This link joins the shoulder and elbow drives of a robot arm, whose parallel axes lie 380 mm apart, and carries the power and bus cables inside. Both drives stand on the same side of it: the shoulder's output face, taken as datum, has a 64 mm spigot with 14 M4 screws and a 4 mm dowel on a 77 mm circle, and the elbow's, 16 mm nearer the drives, has a 50 mm spigot with 14 M3 and a 3 mm dowel on 62 mm. Fixed rings end 15.5 and 11.5 mm in front of those faces, with M4 heads on a 102 mm circle and M3 heads on 84 mm standing on them and, just outside the heads, a rubber sealing lip of 113 and 93 mm that stands 1.1 mm proud to run on the link's mouth, round caps of 97 and 82 mm with two M3 screws each close the far side, and the link must take 204 N m at the shoulder and 107 N m at the elbow and keep splashes out; 600 are needed a year.

Cables inside and twist from both drives call for a closed hollow section. At 600 a year I sand-cast it in A356 round one core, with 5.5 mm walls.

The core comes out through the joint bores and through cap openings of 87 and 71 mm. These openings also pass a driver to the link screws, whose heads span 84 and 67.5 mm.

The ends are about 119 and 107 mm wide, to surround recesses of 110.6 and 91.1 mm over the drives' screw heads. Once machined, the wall round the shoulder's recess is only 3.3 to 4 mm, not 5.5. Between them the arm slims to about 72 mm deep. Taken as a round tube there, 204 N m gives about 11 MPa.

The mouths stay 0.8 mm off the fixed rings, whose rubber lips run on the mouths' flat faces and keep splashes out. Both drive seats face the same way, so they are milled in one set-up, which keeps the axes parallel. One M3 thread in each seat, between two of the drive's screws, anchors a cable clip.

CAD program (build123d, mm):

```python
"""Upper arm. The origin lies on the shoulder's axis, 109.5 mm from its output face; +y points to the drives, +z to the elbow."""

import math
from types import SimpleNamespace as Sizes
from build123d import *

UPPER_ARM = 380
EFFICIENCY = 0.7
JOINT_GAP = 0.8  # between a bright ring and the link that turns beside it
SLIP = 0.03
LEAD_IN = 0.5
FOAM, THICK_FOAM = Sizes(free=2, gap=1.3), Sizes(free=3, gap=1.8)  # closed-cell gaskets, as cut and as squeezed at the screws
PITCH = {2: 0.4, 2.5: 0.45, 3: 0.5, 4: 0.7, 6: 1, 8: 0.75, 12: 1, 20: 1.5}
CLEARANCE = {2: 2.4, 2.5: 2.9, 3: 3.4, 4: 4.5, 6: 6.6}
HEAD = {2: 3.8, 2.5: 4.5, 3: 5.5, 4: 7}  # ISO 4762
DRILL_POINT = 140


def cartridge(**sizes):
    """Adds the levels along the axis: z = 0 is the housing's mouth, +z is toward the link."""
    j = Sizes(**sizes)
    j.race_top = j.ring - j.lip
    j.race_foot = j.race_top - j.race
    j.brim_foot = j.race_foot - BRIM
    j.seat = j.brim_foot - j.flange
    j.spline_foot = j.race_top + 1
    j.spline_top = j.spline_foot + j.spline_w
    j.wave_top = j.spline_top - WAVE_GAP
    j.wave_foot = j.wave_top - j.wave_w
    j.shaft_top = j.spline_top + j.seal_w - 1
    j.output = j.spline_top + j.output_w
    j.heads = j.output + j.link_wall
    j.neck_top = j.output + PILOT_HEIGHT + j.neck
    j.nose = j.wave_foot - NOSE_GAP
    j.shaft_seal_foot = j.nose - j.seal_w
    j.spring_foot = j.shaft_seal_foot - 1.5 - WAVE_SPRING
    j.front_bearing = j.spring_foot - j.bearing_w
    j.stator_top = j.seat - 1.5
    j.rotor_top = j.stator_top - END_TURNS
    j.rotor_foot = j.stator_top - j.stator_l + END_TURNS
    j.shield_top = j.stator_top - j.stator_l - 3
    j.rear_bearing = j.shield_top + 0.5 - j.bearing_w
    j.brake_top = j.rear_bearing - BRAKE_SPIGOT - SPIGOT_GAP
    j.brake_foot = j.brake_top - j.brake_l
    j.shaft_foot = j.brake_foot - 3.5
    j.tail = j.brake_foot - MOUNT_HEIGHT - READ_HEAD
    j.tube_end = j.tail - TAIL_BEARING_W - TAIL_END_PLAY - 1
    j.rollers = (j.race_foot + j.race_top - 3) / 2
    j.stack_circle = (j.carrier + j.stator) / 2
    j.rated = min(int(EFFICIENCY * j.watts / math.radians(j.speed)), j.mean)
    return j


BRIM = 3
END_TURNS = 4
WAVE_GAP = 1.7
NOSE_GAP = 1.5
WAVE_SPRING = 2
BRAKE_SPIGOT = 1.5
SPIGOT_GAP = 0.1
MOUNT_HEIGHT = 6
READ_HEAD = 2
TAIL_BEARING_W = 4
PILOT_HEIGHT = 3
TAIL_END_PLAY = 0.1
LARGE = cartridge(
    size=25, mean=140, peak=204, watts=560, holds=2.4, speed=180, preload=80, grams=dict(gear=520, race=790, stator=620, rotor=160, brake=330),
    outer=110, circle=102, screws=12, screw=4, screw_l=35, ring=16, lip=2.5, race=18, flange=4.5, mouth=94, pin_circle=102,
    spline=85, spline_w=12, flex=63, wave_w=9, seal=94, output_circle=77, places=16, skip=8, link_screw_l=35, dowel=4, dowel_l=20, output_w=5, pilot=64, link_wall=7, neck=12, clip=6.5,
    carrier=91, stator=76, stator_l=32, rotor=46, rotor_seat=28, journal=25, bearing=37, bearing_w=7, bearing_name=6805, snap=24.3, track=24, shaft_seal=32, collar=28, collar_seal=35, seal_w=4,
    hub=23, flats=22, encoder_seat=22, shaft_bore=19.5, tube=18, tube_wall=1.5, bridge=4.5, brake_l=14, stack=3, stack_l=30, encoder=42, tail_bore=20, tail_bearing=27, tail_name=6704, notch=6)
MEDIUM = cartridge(
    size=20, mean=64, peak=107, watts=250, holds=1.2, speed=180, preload=80, grams=dict(gear=300, race=510, stator=280, rotor=60, brake=190),
    outer=90, circle=84, screws=12, screw=3, screw_l=30, ring=13, lip=2, race=16.5, flange=3.5, mouth=77, pin_circle=83.4,
    spline=70, spline_w=8.5, flex=50, wave_w=8, seal=78, output_circle=62, places=16, skip=8, link_screw_l=25, dowel=3, dowel_l=14, output_w=4, pilot=50, link_wall=6, neck=12, clip=14.5,
    carrier=74, stator=60, stator_l=24, rotor=37, rotor_seat=28, journal=25, bearing=37, bearing_w=7, bearing_name=6805, snap=24.3, track=24, shaft_seal=32, collar=28, collar_seal=35, seal_w=4,
    hub=23, flats=22, encoder_seat=22, shaft_bore=19.5, tube=18, tube_wall=1.5, bridge=4.5, brake_l=12, stack=3, stack_l=30, encoder=42, tail_bore=20, tail_bearing=27, tail_name=6704, notch=6)
SHOULDER = Sizes(joint=LARGE, column=58.5, waist=0, height=131, mouth=58.5, length=78, head=65.5, rim=43, tilt=28, front=(62, 23), back=(66, 42), side=(38, 14),
                 crown=82, crown_r=58.5, crown_drop=10, wall=4.5, screw=3, foam=THICK_FOAM, notches=(0, 90, -90), throat=12, outlet=True, board=80, board_hole=22, board_circle=70, board_y=0, pad=(18, 30))
ELBOW = Sizes(joint=MEDIUM, column=48, waist=0, height=112, mouth=51.5, length=69, head=54, rim=35, tilt=26, front=(68, 27), back=(44, 24), side=(33, 13),
              crown=66, crown_r=45, crown_drop=5, wall=4.5, screw=3, foam=FOAM, notches=(0, 112, -112), throat=11, outlet=True, board=80, board_hole=22, board_circle=70, board_y=0, pad=(18, 30))
STOCK = 2  # on cast faces that are machined
SCREW_INSET = 7.5
FOOT = 6
FOOT_SINK = 1.5
FOOT_SEAT = FOOT + 0.5
SHOULDER_CAP = Sizes(r=48.5, height=8.5, edge=5, dome=1.5, seat=167, spot=50, blend=18, opening=43.5, screw=3, foam=FOAM, keel=6)
ELBOW_CAP = Sizes(r=41, height=8.5, edge=5, dome=1.2, seat=140, spot=44, blend=0, opening=35.5, screw=3, foam=FOAM, keel=4)
CAP_SLOPE = 15  # degrees of the crescent that blends a cap's seat into its link
CAP_LEDGE, CAP_EAR = 6, 10
LINK_WALL, MOUTH_REACH, BACK_FACE = 5.5, 95, 4
CLIP_SCREW = 3
UPPER_ARM_ROWS = [
    (0, -82, 60.5, 0.8, -171, 54.5, 0.85, 0.25), (14, -82, 60.5, 0.8, -171, 54.5, 0.85, 0.25), (55, -90, 55, 0.7, -169, 45, 0.8, 0.35),
    (100, -98, 50, 0.6, -169, 38, 0.78, 0.4), (160, -93, 49, 0.56, -170, 33, 0.76, 0.42), (230, -87, 47, 0.54, -164, 31, 0.76, 0.42),
    (290, -83, 45, 0.52, -155, 30, 0.76, 0.42), (335, -77, 47, 0.6, -148, 34, 0.74, 0.35), (366, -70, 55.5, 0.76, -144, 45.5, 0.85, 0.3),
    (UPPER_ARM, -70, 55.5, 0.76, -144, 45.5, 0.85, 0.3)]


def polar(radius, angle):
    return radius * math.cos(math.radians(angle)), radius * math.sin(math.radians(angle))


def circle_of(diameter, count, start=0):
    return [polar(diameter / 2, start + 360 * k / count) for k in range(count)]


def chamfered(profile):
    """A profile of (r, z) corners; a third number breaks that corner."""
    points = []
    for before, p, after in zip(profile[-1:] + profile, profile, profile[1:] + profile):
        here = Vector(*p[:2])
        points += [here + (Vector(*q[:2]) - here).normalized() * p[2] for q in (before, after)] if len(p) > 2 else [here]
    return [(p.X, p.Y) for p in points]


def half_section(profile):
    return Face(Wire.make_polygon([(r, 0, z) for r, z in chamfered(profile)]))


def holes(kind, d, points, z, depth, through=False, way=-1):
    """A group of "drill", "ream", "tap" or "sink" (flat-bottomed) holes that start at z and run along way."""
    core = round(d - PITCH[d], 1 if d > 3 else 2) if kind == "tap" else round(d - 0.2, 1) if kind == "ream" else d
    drilled = depth if through or kind in ("drill", "sink") else depth + (2 * PITCH[d] + 0.5 if kind == "tap" else 1)
    return Sizes(kind=kind, d=d, core=core, points=points, z=z, depth=depth, drilled=drilled, through=through, way=way)


def bores(groups, at=Location()):
    """What the hole groups take away."""
    cut = []
    for g in groups:
        bore = g.core
        tip = 0 if g.through or g.kind == "sink" else bore / 2 / math.tan(math.radians(DRILL_POINT / 2))
        steps = [(0, 0), (g.d / 2, 0), (g.d / 2, g.depth), *([(bore / 2, g.depth), (bore / 2, g.drilled)] if g.drilled > g.depth else []), (0, g.drilled + tip)]
        one = Solid.revolve(half_section([(r, g.z + g.way * s) for r, s in steps]), 360, Axis.Z)
        cut += [at * Pos(x, y) * one for x, y in g.points]
    return cut


def spun(profile, at=Location()):
    return at * Solid.revolve(half_section(profile), 360, Axis.Z)


def rod(d, foot, top, at=Location()):
    return spun([(0, foot), (d / 2, foot), (d / 2, top), (0, top)], at)


def oval(width, x0, x1, z=0.0):
    """A slot's outline at height z, with its end centres at x0 and x1."""
    with BuildSketch() as sketch, Locations(((x0 + x1) / 2, 0)):
        SlotCenterToCenter(x1 - x0, width)
    return Pos(0, 0, z) * sketch.face()


def drafted_slot(width, x0, x1, foot, top, draft):
    grow = 2 * (top - foot) * math.tan(math.radians(draft))
    return Solid.make_loft([oval(width, x0, x1, foot).outer_wire(), oval(width + grow, x0, x1, top).outer_wire()], True)


def smooth(rows):
    """Cuts the corners of a list of rows twice, so that a loft through them flows."""
    for _ in range(2):
        cut = [tuple(a + (b - a) * f for a, b in zip(p, q)) for p, q in zip(rows, rows[1:]) for f in (0.25, 0.75)]
        rows = [rows[0], *cut[1:-1], rows[-1]]
    return rows


def link_bolts(j):
    return [p for k, p in enumerate(circle_of(j.output_circle, j.places)) if k % j.skip]


def dowel_place(j):
    return [(j.output_circle / 2, 0)]


def mouths(h):
    """The frames of the two drives in a housing; the second is the one that this arm is screwed to."""
    return Pos(0, 0, h.height) * Rot(0, 0, 90), Pos(0, -h.length, 0) * Rot(90, 0, 0)


def cap_places(c):
    return circle_of(2 * (c.r - SCREW_INSET), 2)


def link_half(row, side):
    z, y_in, w_in, full_in, y_out, w_out, full_out, meet = row
    p, q = Vector(side * w_in, y_in, z), Vector(side * w_out, y_out, z)
    return [Edge.make_bezier((0, y_in, z), p, p + (q - p) * meet, weights=[1, full_in / (1 - full_in), 1]),
            Edge.make_bezier(p + (q - p) * meet, q, (0, y_out, z), weights=[1, full_out / (1 - full_out), 1])]


def link_body(rows, round_ends, wall=0.0):
    """A loft through the rows, wall under the skin; round_ends (0 the first row, -1 the last) are closed by half a barrel."""
    rows = smooth(rows)
    near = zip(rows[:1] + rows, rows, rows[1:] + rows[-1:])
    rows = [(r[0], *(r[k] + way * wall * math.hypot(1, (b[k] - a[k]) / (b[0] - a[0])) if way else r[k] for k, way in enumerate((-1, -1, 0, 1, -1, 0, 0), 1))) for a, r, b in near]
    body = Solid.make_loft([Wire(link_half(r, 1) + link_half(r, -1)) for r in rows])
    for end in round_ends:
        edges = link_half(rows[end], 1)
        body += Solid.revolve(Face(Wire([*edges, Edge.make_line(edges[1] @ 1, edges[0] @ 0)])), 180, Axis((0, 0, rows[end][0]), (0, -1 if end else 1, 0)))
    return body


def link_mouth(j):
    return j.ring + JOINT_GAP


def link_recess(j):
    return (j.circle + HEAD[j.screw]) / 2 + 0.8


def head_seat(j):
    return (j.output_circle + HEAD[j.screw]) / 2 + 0.8


def link_profile(j, stock=0.0):
    """What is taken out where a link sits on an output flange: the recess over the joint's screws, the pilot, and the seat of the link's own screws."""
    r, pilot, top = link_recess(j) - stock, j.pilot / 2 - stock, j.heads + BACK_FACE
    bore = [(pilot, j.output - stock), (pilot, top)] if stock else [(pilot, j.output, LEAD_IN), (pilot, j.heads), (head_seat(j), j.heads), (head_seat(j), top)]
    return [(0, -5), (r, -5), (r, j.output - stock), *bore, (0, top)]


def clip_seat(j):
    """On the seat of a link's screws, between two of them; x points away from the axis."""
    return Rot(0, 0, 360 * j.clip / j.places) * Pos(j.output_circle / 2, 0, j.heads)


def link_holes(j):
    clip = clip_seat(j).position
    return [holes("drill", CLEARANCE[j.screw], link_bolts(j), j.output, j.link_wall, True, 1), holes("ream", j.dowel + SLIP, dowel_place(j), j.output, j.link_wall, True, 1),
            holes("tap", CLIP_SCREW, [(clip.X, clip.Y)], j.output, j.link_wall, True, 1)]


def link_boss(j, at, reach=0):
    """The metal round a link's recess, and out to reach behind its mouth."""
    r, wall = link_recess(j) + LINK_WALL, link_mouth(j) + LINK_WALL
    return spun([(0, -20), *([(reach, -20), (reach, wall), (r, wall, 2)] if reach else [(r, -20)]), (r, j.heads + STOCK, 3), (0, j.heads + STOCK)], at)


def cap_seat(c, z):
    return Pos(0, -c.seat, z) * Rot(90, 0, 0)


def seat_holes(places, screw):
    return [holes("sink", FOOT_SEAT, places, 0, FOOT_SINK), holes("tap", screw, places, -FOOT_SINK, CAP_EAR - FOOT_SINK, True)]


def ears(places, at, top):
    return [at * Rot(0, 0, math.degrees(math.atan2(y, x))) * drafted_slot(FOOT + 5, math.hypot(x, y), math.hypot(x, y) + 15, -CAP_EAR, top, 0) for x, y in places]


def upper_arm_ends():
    """Cartridge, its frame, cap and its seat, at each end."""
    return [(LARGE, mouths(SHOULDER)[1], SHOULDER_CAP, cap_seat(SHOULDER_CAP, 0)), (MEDIUM, Pos(0, 0, UPPER_ARM) * mouths(ELBOW)[1], ELBOW_CAP, cap_seat(ELBOW_CAP, UPPER_ARM))]


def cored_end(room, j, at, cap, seat):
    """The room with the flange, the cap's ledge and ears left standing, and the core's ways out through both."""
    room = room.cut(link_boss(j, at, MOUTH_REACH), rod(2 * cap.spot + cap.blend + 10, -CAP_LEDGE, 30, seat))
    return room.fuse(spun(link_profile(j, STOCK), at), rod(2 * cap.opening, -CAP_LEDGE - 4, 22, seat)).cut(*ears(cap_places(cap), seat, STOCK))


def seat_profile(cap):
    """What is taken off round a cap's flat seat."""
    crescent = [(cap.spot + cap.blend, cap.blend * math.tan(math.radians(CAP_SLOPE)))] if cap.blend else []
    return [(0, 0), (cap.spot, 0), *crescent, (cap.spot + cap.blend, 30), (0, 30)]


def end_cuts(j, at, cap, seat):
    return [spun(link_profile(j), at), spun(seat_profile(cap), seat), *bores(link_holes(j), at), *bores(seat_holes(cap_places(cap), cap.screw), seat)]


def upper_arm_room():
    room = link_body(UPPER_ARM_ROWS, (0, -1), LINK_WALL)
    for end in upper_arm_ends():
        room = cored_end(room, *end)
    return room


def mouth_flat(j, at, toward, reach=100):
    """All that stands past a link's mouth, from the round end to reach along the link."""
    return at * Pos(-80, -80 if toward > 0 else -reach, link_mouth(j) - 40) * Solid.make_box(160, 80 + reach, 40)


with BuildPart() as arm:
    add(link_body(UPPER_ARM_ROWS, (0, -1)))
    add(upper_arm_room(), mode=Mode.SUBTRACT)
    for toward, end in zip((1, -1), upper_arm_ends()):
        add(mouth_flat(*end[:2], toward), mode=Mode.SUBTRACT)
        add(end_cuts(*end), mode=Mode.SUBTRACT)

result = arm.part
```
